The hub of a six-rotor lifting drone is closed from above by one plate. It lies on six hinge blocks, one for each arm, and ties them together.

1. Blocks: every 60° round the centre. Each has six M3 threads, at radii of 137, 153.5 and 170 mm, 11.5 mm to either side of the arm's centre line.
2. Load: at full thrust each block pushes inward on the plate with 1.3 kN.
3. Room: as an arm folds, its inner end swings up past the plate's underside, from 179 mm radius outward.
4. A satellite receiver with a compass, 54 mm across, is stuck on the middle. Its 2.8 mm lead must get down into the hub beside it.
5. Fitters want to look at the wiring below, and to fix small add-ons with M3 screws or thin ties.
6. The craft flies in damp air, and every gram counts.
7. 60 a year. The shop can't machine carbon sheet.

The plate works in its own plane, so a flat sheet will do. I take 2 mm aluminium 7075-T6, routed and anodised: it is strong for its mass and doesn't disturb the compass. Each of a block's six screws passes 1,300 / 6 = 217 N, which is 36 MPa on 3 × 2 mm of hole wall.

Metal goes where the blocks are. Six round lobes of 36 mm radius reach out to 178 mm, 1 mm short of the swinging arms, and leave 4 mm outside the outermost holes. Hollows between the lobes run in to 148.5 mm and save mass.

A 28 mm square window toward each arm shows the wiring and saves more. Six slots, 7 mm wide, run from 25 to 70 mm radius. They start under the receiver's rim, so its lead can drop through one right beside it. Rows of 3.2 mm holes take M3 screws for add-ons, and 2 mm holes take ties.

The model, in CadQuery:

```python
"""Top plate."""

import cadquery as cq
from math import cos, radians, sin

M3_CLEAR = 3.4
ARMS = 6
TOP_T = 2
LOBE_TIP, LOBE_R, WAIST = 178, 36, 148.5
WINDOW, WINDOW_R, WINDOW_AT = 28, 4, 99
RAY_W, RAY_FROM, RAY_TO = 7, 25, 70
GRID_D, GRID_FROM, GRID_PITCH = 3.2, 44.5, 26.5
TIE_D, TIE_GRID, SPARE_AT, SPARE_GRID = 2, (38, 28), (103, 72), (20, 30)
BLOCK_ROWS, BLOCK_GAUGE = (137, 153.5, 170), 23


def polar(r, angle):
    return r * cos(radians(angle)), r * sin(radians(angle))


def turned(point, angle):
    (x, y), (c, s) = point, polar(1, angle)
    return x * c - y * s, x * s + y * c


def corners(w, h, at=(0, 0)):
    return [(at[0] + i * w / 2, at[1] + j * h / 2) for i in (-1, 1) for j in (-1, 1)]


def round_about(points, count=ARMS):
    return [turned(p, 360 * k / count) for k in range(count) for p in points]


def both_ways(points):
    return sorted({(i * x, j * y) for x, y in points for i in (-1, 1) for j in (-1, 1)})


BLOCK_HOLES = round_about([(r, s * BLOCK_GAUGE / 2) for r in BLOCK_ROWS for s in (-1, 1)])
GRID_HOLES = round_about([polar(GRID_FROM + n * GRID_PITCH, 30) for n in (0, 1)])
TIE_HOLES = round_about(corners(*TIE_GRID, (WINDOW_AT, 0)))
SPINE_HOLES = both_ways([(0, GRID_FROM + n * GRID_PITCH) for n in (2, 3)])
SPARE_HOLES = both_ways(corners(*SPARE_GRID, SPARE_AT))


def plate_outline():
    """Six round lobes joined by tangent hollows."""
    eye = polar(LOBE_TIP - LOBE_R, 30)
    hollow = (eye[1] ** 2 + (WAIST - eye[0]) ** 2 - LOBE_R ** 2) / (2 * (LOBE_R - WAIST + eye[0]))
    share = LOBE_R / (LOBE_R + hollow)
    x, y = turned((eye[0] + share * (WAIST + hollow - eye[0]), eye[1] * (1 - share)), -30)
    outline = cq.Workplane("XY").moveTo(x, y)
    for k in range(ARMS):
        tip, lobe_end, waist, next_lobe = (
            turned(p, 60 * k) for p in ((LOBE_TIP, 0), (x, -y), polar(WAIST, 30), turned((x, y), 60))
        )
        outline = outline.threePointArc(tip, lobe_end).threePointArc(waist, next_lobe)
    return outline.close()


windows = (
    cq.Workplane("XY")
    .polarArray(WINDOW_AT, 0, 360, ARMS)
    .rect(WINDOW, WINDOW)
    .extrude(TOP_T)
    .edges("|Z")
    .fillet(WINDOW_R)
)
rays = (
    cq.Workplane("XY")
    .polarArray((RAY_FROM + RAY_TO) / 2, 0, 360, ARMS)
    .slot2D(RAY_TO - RAY_FROM, RAY_W)
    .extrude(TOP_T)
)
plate = plate_outline().extrude(TOP_T).cut(windows).cut(rays)

for holes, d in (
    (BLOCK_HOLES, M3_CLEAR),
    (GRID_HOLES + SPINE_HOLES, GRID_D),
    (TIE_HOLES + SPARE_HOLES, TIE_D),
):
    plate = plate.cut(cq.Workplane("XY").pushPoints(holes).circle(d / 2).extrude(TOP_T))

result = plate
```
